- What it does: seals a floating pad carrier to the chassis of a window cleaning robot, round a suction recess at 3,000 Pa below the outside air.
- Datum: recess centre; z from the pad's free face toward the chassis.
- Carrier: flat back at z 10. A kerb with outline 157 x 117 mm, corner radius 7.5 mm, stands inside the seal's place; ribs begin outside 181 x 141 mm. On the two short sides, beds 1.2 mm high and 124 mm long begin nearer, 88.7 mm from the centre.
- Chassis: flat deck at z 15. The carrier moves up to 3 mm toward it, usually 2 mm, so the gap goes from 5 to 2 mm.
- On the pad's side the vacuum acts over about 230 cm², the carrier's opening of 153 x 113 mm included. The sealed area on the carrier's back, counted the same way, should match, or the carrier is pushed to one side.
- It may add only a few newtons to the carrier's springs.
- Water, window cleaner, outdoor air.
- Yearly need: 60,000.

The gap more than halves during use, and the seal may hardly push. A solid foam ring would have to be squeezed by 60 %, so I use a thin lip that folds instead.

It is moulded in EPDM, which stands water and weather. A flat foot, 3.8 mm wide and 1 mm thick, is glued round the kerb with 0.2 mm of room. From it a 1 mm lip leans outward to the deck and overlaps it by 0.3 mm with the carrier fully out. Since it leans toward the higher pressure, the outside air presses it on the deck, and it needs little force of its own.

The lip's outline is 174 x 134 mm with 16 mm corners, which encloses 231 cm². That matches the area on the pad's side, so suction hardly drives the carrier either way. It also leaves 3.5 mm before the ribs, and 1.7 mm before the beds on the short sides, where the lip can spread as it folds. From the middle of its root the lip is 6.8 mm long and reaches 5.3 mm outward as moulded, so even laid flat it spreads only 1.5 mm and clears both.

The model, in CadQuery:

```python
"""Carrier gasket. Its lip leans outward, so that the outside air presses it on the deck. It runs round 230 cm2, the area that the vacuum acts on, so the carrier is balanced."""

import math
import cadquery as cq

WALL = 2
CLOTH_T, BACKING_T = 3, 5  # microfibre on closed-cell foam, which lets no air through
PAD_T = CLOTH_T + BACKING_T
OPENING = (153, 113)
OPENING_R = 5.5
CARRIER_Z = PAD_T + WALL  # back of its plate
DECK_Z = 15
LIP_FOOT, LIP_TIP, LIP_T, LIP_SET = (2.2, 6), 11.5, 1, 0.3  # the carrier's lip seal: from the opening to its foot, and to its tip before LIP_T is trimmed off; thickness, and how far it presses


def opening(grow=0.0):
    return (
        cq.Sketch()
        .rect(OPENING[0] + 2 * grow, OPENING[1] + 2 * grow)
        .vertices()
        .fillet(OPENING_R + grow)
    )


def slab(outline, z0, z1):
    return cq.Workplane("XY", origin=(0, 0, z0)).placeSketch(outline).extrude(z1 - z0)


def lip_cone(inward):
    """The lip's outer face, or a face so far inward of it, from the seal's foot to its tip."""
    foot, tip = CARRIER_Z + LIP_T, DECK_Z + LIP_SET
    draft = math.degrees(math.atan((LIP_TIP - LIP_FOOT[1]) / (tip - foot)))
    downward = cq.Plane(origin=(0, 0, tip), xDir=(1, 0, 0), normal=(0, 0, -1))
    return cq.Workplane(downward).placeSketch(opening(LIP_TIP - inward)).extrude(tip - foot, taper=draft)


lip = (
    lip_cone(0)
    .cut(lip_cone(1.6 * LIP_T))
    .intersect(slab(opening(LIP_TIP - LIP_T), CARRIER_Z, DECK_Z + LIP_SET))
)

result = (
    lip
    .union(slab(opening(LIP_FOOT[1]), CARRIER_Z, CARRIER_Z + LIP_T))
    .cut(slab(opening(LIP_FOOT[0]), CARRIER_Z, CARRIER_Z + LIP_T))
)
```
